The front of our drone's camera head needs a bright frame round its two round windows. It is the first thing a buyer looks at, and the windows mustn't scratch when something flat presses on the face.

Datum in mm: the head's flat front face, with x from its centreline and y up from the tilt axis. The face is eight-sided, with corners at (±4.5, -11.2), (±7.2, -8.5), (±8.9, 8.3) and (±6.2, 11). Two raised fields, 0.6 high, cover most of it. Their edges run 1.5 inside the outline, and a gap of 1.4 between them is centred on y 0.1. The windows sit in these fields at y 5.2 and -5, and their surfaces stand 0.95 above the face. The frame is glued on and must not cover the fields. 100,000 a year.

The frame is a figure of eight: a rim round the face and a bar between the two fields, both 1.15 mm wide at the back. The openings clear the raised fields by about 0.1 mm, so the fields locate the frame while the glue sets.

Its height is the real choice. At 1.4 mm it stands 0.45 mm above the windows, so a flat surface meets the frame first and the panes stay unscratched. The outer edge sits 0.25 mm inside the head's outline.

A metal pressing would be bright without paint, but this narrow, thick section suits a moulding better. I use ABS, which takes silver paint well. The mould parts on the flat back, which is glued down, so no parting line shows round the painted outside. With straight walls in the two openings, the frame would shrink tight onto the mould's cores over its full 1.4 mm. These walls therefore have 1° of draft, which makes each opening about 0.025 mm a side narrower at the front than at the back, and the bar 1.2 mm wide at the front. The cores stand on the mould's back half, so the frame stays on them as the mould opens, and the ejectors push on its hidden back. The cores' tips shut against the front half, so the openings' front edges must be free of flash before painting. The outer corners are rounded by 1.2 mm.

CAD program (CadQuery, mm):

```python
"""Camera face. The bezel round the two fields of the face."""

import cadquery as cq

HEAD_FRONT = [(0, 11.3, 10.8, 13, -13, 3), (6, 10.6, 9.5, 12.4, -12.6, 2.9), (10.3, 8.9, 7.2, 11, -11.2, 2.7)]  # z, half width above and below, top, bottom, corner
FACE_INSET = 0.25
FACE_RIM = 1.15
FACE_RIM_H = 1.4
LENS_Y = (5.2, -5)


def both(half):
    """A whole outline from its +x half."""
    return [*half, *[(-x, y) for x, y in reversed(half) if x]]


def inset(points, d):
    """An anticlockwise outline moved inward by d."""
    moved = []
    for a, b, c in zip([points[-1], *points], points, [*points[1:], points[0]]):
        u, v = (cq.Vector(*b) - cq.Vector(*a)).normalized(), (cq.Vector(*c) - cq.Vector(*b)).normalized()
        k = d / (1 + u.dot(v))
        moved.append((b[0] - k * (u.y + v.y), b[1] + k * (u.x + v.x)))
    return moved


def ring(points, z, r):
    sketch = cq.Sketch().polygon([*points, points[0]]).vertices().fillet(r).reset()
    return sketch.moved(cq.Location(cq.Vector(0, 0, z)))


def tower(points, *levels, r):
    """An outline carried through levels (z, inset); r rounds its corners."""
    rings = [ring(inset(points, d), z, max(r - d, 0.3)) for z, d in levels]
    return cq.Workplane("XY").placeSketch(*rings).loft(ruled=True)


def head_outline(row):
    _, upper, lower, top, bottom, c = row
    return both([(lower - c, bottom), (lower, bottom + c), (upper, top - c), (upper - c, top)])


def panes():
    """Outlines of the bezel's two openings at its back, above and below its bar."""
    half = inset(head_outline(HEAD_FRONT[-1]), FACE_INSET + FACE_RIM)[:4]
    (x0, y0), (x1, y1) = half[1:3]
    on_side = lambda y: (x0 + (x1 - x0) * (y - y0) / (y1 - y0), y)
    middle = sum(LENS_Y) / 2
    return both([on_side(middle + FACE_RIM / 2), *half[2:]]), both([*half[:2], on_side(middle - FACE_RIM / 2)])


bezel = tower(inset(head_outline(HEAD_FRONT[-1]), FACE_INSET), (0, 0), (FACE_RIM_H, 0.02), r=1.2)
for pane in panes():
    bezel = bezel.cut(tower(pane, (0, 0), (FACE_RIM_H, 0.025), r=0.6))  # 1 degree of draft, for cores on the mould's back half

result = bezel
```
